Background: a boat's thruster has a flooded motor whose outer magnet ring turns the propeller. This part joins ring, shaft and propeller. Z = 0 is the ring's rear end, aft positive, in mm.

- Magnet ring: stainless, 41 inside and 44 outside, bonded on.
- Shaft: a knurled seat of diameter 9.04, pressed in from aft.
- Propeller: slips over the ring with a bore of 44.1 and seats at Z 5. Three M3 screws on a circle of 28 clamp it.
- An anode behind the propeller has three M3 screws of its own on the same circle, midway between the others.
- The fixed bearing tube ends at Z -4, and the windings at Z -6.
- Torque is 1.8 N m at peak, thrust 140 N, 220 in bursts.
- It runs under water, fresh or salt, at 5,800 rpm. 400 a year.

A thick disc does all of this, and it can be turned in two chuckings. It is of stainless 316, close to the ring's own steel, so the two hardly corrode each other, and M3 threads hold well in it.

A spigot of 40.94 reaches 3 mm into the ring and centres it. Less its chamfer, the glue there covers about 320 mm². The peak torque is 88 N at that radius, a shear of 0.27 MPa. The ring's end also rests on the rim, which is 44 across like the ring, so the propeller slides over both.

The front face is at Z -3, 1 mm clear of the bearing tube and 3 mm clear of the windings.

With 8 mm of length, the 9 mm bore grips the knurl well. Six M3 threads go right through: three for the propeller, three for the anode, so that the anode comes off without loosening the propeller.

The model, in FreeCAD:

```python
"""Rotor bell. Z runs aft from the front lip of the thruster's duct: the ring's rear end, Z = 0 in the brief, is at 84 here."""

import math
import FreeCAD as App
import Part
from FreeCAD import Vector

UP = Vector(0, 0, 1)
RING_D = 44
RING_BORE = 41
RING_Z = (45, 84)
BELL_Z, BELL_BORE, BELL_PCD, BELL_SPIGOT_D = (81, 89), 9, 28, RING_BORE - 0.06


def meridian(*corners):
    """The half section (r, z) of a round piece, ready to revolve about Z."""
    points = [Vector(r, 0, z) for r, z in corners]
    return Part.Face(Part.makePolygon(points + points[:1]))


def polar(radius, count, start=0):
    return [(radius * math.cos(a), radius * math.sin(a)) for a in (math.radians(start + 360 * k / count) for k in range(count))]


HUB_SCREWS, ANODE_SCREWS = polar(BELL_PCD / 2, 3), polar(BELL_PCD / 2, 3, 60)

spigot, rim, bore, (front, back) = BELL_SPIGOT_D / 2, RING_D / 2, BELL_BORE / 2, BELL_Z
bell = meridian((bore, front), (spigot - 0.5, front), (spigot, front + 0.5), (spigot, RING_Z[1]), (rim, RING_Z[1]), (rim, back - 0.5), (rim - 0.5, back),
                (bore + 0.3, back), (bore, back - 0.3)).revolve(Vector(0, 0, 0), UP, 360)
holes = [Part.makeCylinder(1.5, back - front + 2, Vector(*at, front - 1)) for at in HUB_SCREWS + ANODE_SCREWS]
bell = bell.cut(holes)

result = bell
Part.show(result)
```
